In a battery cabinet, one conductor per pole gathers the current of three modules and passes it to a main cable: 3 x 63 = 189 A for 70 minutes, at up to 58.4 V.

- Datum: the conductor's middle, y up along it.
- It is screwed to two insulators at y ±108 with M6 screws under 12 mm washers.
- Three module leads end in M8 lugs, bolted on the wall side under 16 mm washers. The lugs point upward, leaning 35° from the conductor's length; their barrels are 9.7 across.
- The main cable's M8 lug goes on a pressed-in stud with an 8 mm shank. A fitter reaches its nut with a 13 mm socket, 18 across outside, over battery handles that end at y 74.
- Plastic walls stand at y ±128. Plastic pillars, 24 across, stand 30 to one side of both insulators.
- Aim for under 2 A/mm² in the full section.
- The air may be damp. We need 2,000 a year.

189 A at under 2 A/mm² needs at least 95 mm² of copper. A stock flat of 25.4 x 5 has 127, so it runs at 1.5, and at 189 / 82 = 2.3 at most beside a 9 mm bolt hole. The 90 mm that carry the full current lose only 189² × 0.0175 × 0.09 / 127 = 0.4 W.

It is a stock section, sawn, drilled and, for the stud, reamed. Tin keeps the contact faces from tarnishing in damp air.

The bar is 240 long: 12 beyond each insulator screw, and 8 short of the plastic walls. Its edge passes the pillars with 5 mm to spare.

The lead holes lie at y -5, -40 and -75. At this pitch, lugs leaning 35° run 35 × sin 35° = 20 mm apart, so each barrel clears the next washer by 7.

The main stud sits at y 85. That is 11 above the handles, enough for the socket, and leaves 9 between its washer and that of the upper insulator screw.

The model, in build123d:

```python
"""Busbar. Three M8 holes for the module leads, and above them the seat of the main terminal's stud, for a DIN 46235 lug M8."""

from build123d import *

CLEAR = {4: 4.5, 5: 5.5, 6: 6.6, 8: 9, 10: 11}
MAIN_STUD = (8, 25)
INSULATOR_PITCH = 216
BAR_W, BAR_T, BAR_L = 25.4, 5, 240  # 1 inch flat, 1.5 A/mm2 at full current
LEAD_BOLTS, MAIN_BOLT = (-5, -40, -75), 85  # a socket reaches the main terminals over the modules and their handles

with BuildPart() as bar:
    with BuildSketch():
        Rectangle(BAR_W, BAR_L)
        with GridLocations(0, INSULATOR_PITCH, 1, 2):
            Circle(CLEAR[6] / 2, mode=Mode.SUBTRACT)
        with Locations([(0, y) for y in LEAD_BOLTS]):
            Circle(CLEAR[8] / 2, mode=Mode.SUBTRACT)
        with Locations((0, MAIN_BOLT)):
            Circle(MAIN_STUD[0] / 2, mode=Mode.SUBTRACT)
    extrude(amount=BAR_T)

result = bar.part
```
